The seat of a six-axis handling arm, at the head of its pedestal.

- Datum: the arm's vertical axis.
- Arm foot: 520 mm square and 35 mm thick, with four holes for M20 x 60 screws on a 440 mm square.
- Below: a column of 400 x 400 mm tube with 20 mm corner radii, so the screws come down outside it.
- Overturning load: up to 12 kN·m in any direction.
- No nuts: there must be nothing to hold from below while the arm hangs on a crane.
- 6 a year.

With no nuts allowed, the threads must be in the plate, and they set its thickness. An M20 x 60 screw through a 35 mm foot leaves 25 mm, so the plate is 25 mm S235, tapped right through: 1.25 times the screw's diameter.

Strength then follows easily. Pulled toward one corner, a single screw carries 12 / 0.622 = 19.3 kN, only 37 mm outside the column's corner. Over the 243 mm of plate there, that is 28 MPa.

The outline is 560 mm square, 20 mm past the arm's foot on each side, with 40 mm corner radii. The threads clear the column by 27 mm, at its corners. Laser cutting makes the outline and a 300 mm opening in the middle; the long edges are broken 0.3 mm. The four core holes are 17.5 mm, too narrow for a clean laser cut through 25 mm, so they are drilled and then tapped M20; the program draws them at the thread's full 20 mm.

CAD program (FreeCAD, mm):

```python
"""Top plate."""

import math
import FreeCAD as App
import Part
from FreeCAD import Vector

CAP_HEAD = {4: 7, 5: 8.5, 6: 10, 8: 13, 10: 16, 12: 18, 16: 24, 20: 30}
EDGE_BREAK = 0.3
ARM_HOLES = 440
TOP_PLATE = (560, 25)


def span(width, middle=0.0):
    return middle - width / 2, middle + width / 2


def corners(a, b):
    return [(u, v) for u in span(a) for v in span(b)]


def rims(faces):
    """The edges of these faces' outlines and windows, without those of their screw holes."""
    return [edge for face in faces for wire in face.Wires if wire.Length > math.pi * CAP_HEAD[20] for edge in wire.Edges]


size, thickness = TOP_PLATE
plate = Part.makeBox(size, size, thickness, Vector(-size / 2, -size / 2, 0))
plate = plate.makeFillet(40, [e for e in plate.Edges if e.BoundBox.ZLength > thickness / 2])

holes = [Part.makeCylinder(150, thickness + 2, Vector(0, 0, -1))]
for x, y in corners(ARM_HOLES, ARM_HOLES):
    holes.append(Part.makeCylinder(10, thickness + 2, Vector(x, y, -1)))
plate = plate.cut(holes)

flats = [f for f in plate.Faces if f.BoundBox.ZLength < 0.01]
plate = plate.makeChamfer(EDGE_BREAK, rims(flats))

result = plate
Part.show(result)
```
